Two cables, 3.6 mm thick, run up a robot's upper arm in the side slot of its beam, and need something to keep them there. It should also guard the beam's back and come off by hand for service.

The beam is T-slot profile, 20 × 40 mm and 224 mm long, with a bracket at each end. The slot runs along the middle of each 20 mm side; its mouth is 6.2 mm wide, and the cables lie side by side behind it. Measured from the lower end, they cross the mouth at about 20 mm going in and 195 mm coming out. The middle of the back, a 40 mm side, has a hole 4.2 mm wide at 108 mm, through a 1.8 mm wall into the beam's hollow.

The arm swings at up to 180° a second, so nothing may slide or rattle. Damp air, leaves brushing past. Ten a year.

Removal by hand suggests a clip-on channel. Ten a year and a thin, hooked section suit printing in PA12 powder, which also bends without cracking.

The channel is 200 mm long with 1.6 mm walls. It wraps the back and reaches to the middle of each 20 mm side, where a 0.6 mm barb hooks behind the edge of the slot's mouth. That covers half the mouth: 3.1 mm stays open, too little for a 3.6 mm cable. Snapping on strains the wall by about 1.5 × 1.6 × 0.63 / 8.3² = 2.2 %, which nylon takes.

The inside is 0.06 mm narrower than the beam, to grip it, but powder prints scatter by about ±0.3 mm, so a cover may still have up to 0.24 mm of play sideways. With its back right on the beam and its barbs 6.9 mm from there, exactly as far as the mouth's edge, it might also have 0.3 mm of play off the back, and rattle, or its barbs might stop short of the mouth and not hook. So the back stands 0.8 mm off the beam, and four pads of soft closed-cell foam tape, 5 mm wide, 10 mm long and 1.5 mm thick, are stuck inside it against the side walls, 30 mm from each end. In a gap of 0.5 to 1.1 mm the foam always stays pressed, and the barbs always reach the mouth. The foam pulls them against the mouth's edge, and that friction also stills the play sideways. Pressed to a third, at about 0.2 MPa, the pads push with 4 × 5 × 10 × 0.2 = 40 N, little enough to snap the cover on by hand. A tapered peg, 3.7 mm wide at its root and 3.3 mm long, enters the hole in the back and stops the cover from sliding; across the widest gap it still reaches 2.2 mm in, through the 1.8 mm wall. On the cables' side, the edge is cut away for 18 mm at both ends, where they pass in and out.

CAD program (FreeCAD, mm):

```python
"""Arm cover. Clips over the back of the upper beam and keeps two bus leads in its slot. A peg stops it from sliding.
z = 0 is the cover's lower end, 8 mm up from the beam's; x = y = 0 is the middle of the beam, its back is toward -x and the leads' side toward +y."""

import FreeCAD as App
import Part
from FreeCAD import Vector

X = Vector(1, 0, 0)
MODULE = 20
SLOT_MOUTH = 6.2
KEY_HOLE = 4.2
COVER_LENGTH = 200
COVER_GRIP = 0.03
COVER_ROOM = 0.8  # between back and beam, for four foam pads 1.5 thick, which are stuck in after printing
CAP_WALL = 1.6
BARB = 0.6
COVER_PEG_Z = 100
COVER_PEG = 3.3
COVER_NOTCH = 18


def block(xs, ys, zs):
    return Part.makeBox(abs(xs[1] - xs[0]), abs(ys[1] - ys[0]), abs(zs[1] - zs[0]), Vector(min(xs), min(ys), min(zs)))


def outline(points):
    """A closed face through points (x, y) or (x, y, corner radius). Rounded corners must be right angles."""
    corners = []  # start, middle and end of each corner's arc, or just the point of a sharp one
    for before, p, after in zip(points[-1:] + points[:-1], points, points[1:] + points[:1]):
        corner = Vector(p[0], p[1], 0)
        if len(p) > 2:
            r = p[2]
            a = (Vector(before[0], before[1], 0) - corner).normalize()
            b = (Vector(after[0], after[1], 0) - corner).normalize()
            middle = corner + (a + b) * r - (a + b).normalize() * r
            corners.append((corner + a * r, middle, corner + b * r))
        else:
            corners.append((corner,))
    edges = []
    for c, following in zip(corners, corners[1:] + corners[:1]):
        if len(c) == 3:
            edges.append(Part.Arc(*c).toShape())
        edges.append(Part.LineSegment(c[-1], following[0]).toShape())
    return Part.Face(Part.Wire(edges))


back, side, slot = -MODULE / 2 - COVER_ROOM, MODULE - COVER_GRIP, -SLOT_MOUTH / 2
half = [(back - CAP_WALL, side + CAP_WALL, 2.5), (0, side + CAP_WALL, 0.6), (0, side + 0.2), (slot + 1.2, side - BARB), (slot, side - BARB), (slot, side), (back, side, 0.9)]
part = outline(half + [(p[0], -p[1], *p[2:]) for p in reversed(half)]).extrude(Vector(0, 0, COVER_LENGTH))
for z in (0, COVER_LENGTH - COVER_NOTCH):  # where the leads enter and leave
    part = part.cut(block((slot - 1, 0), (side - BARB, side + CAP_WALL), (z, z + COVER_NOTCH)))
peg = Part.makeCone(KEY_HOLE / 2 - 0.25, KEY_HOLE / 2 - 0.6, COVER_PEG, Vector(back, 0, COVER_PEG_Z), X)
part = part.fuse(peg).removeSplitter()

result = part
Part.show(result)
```
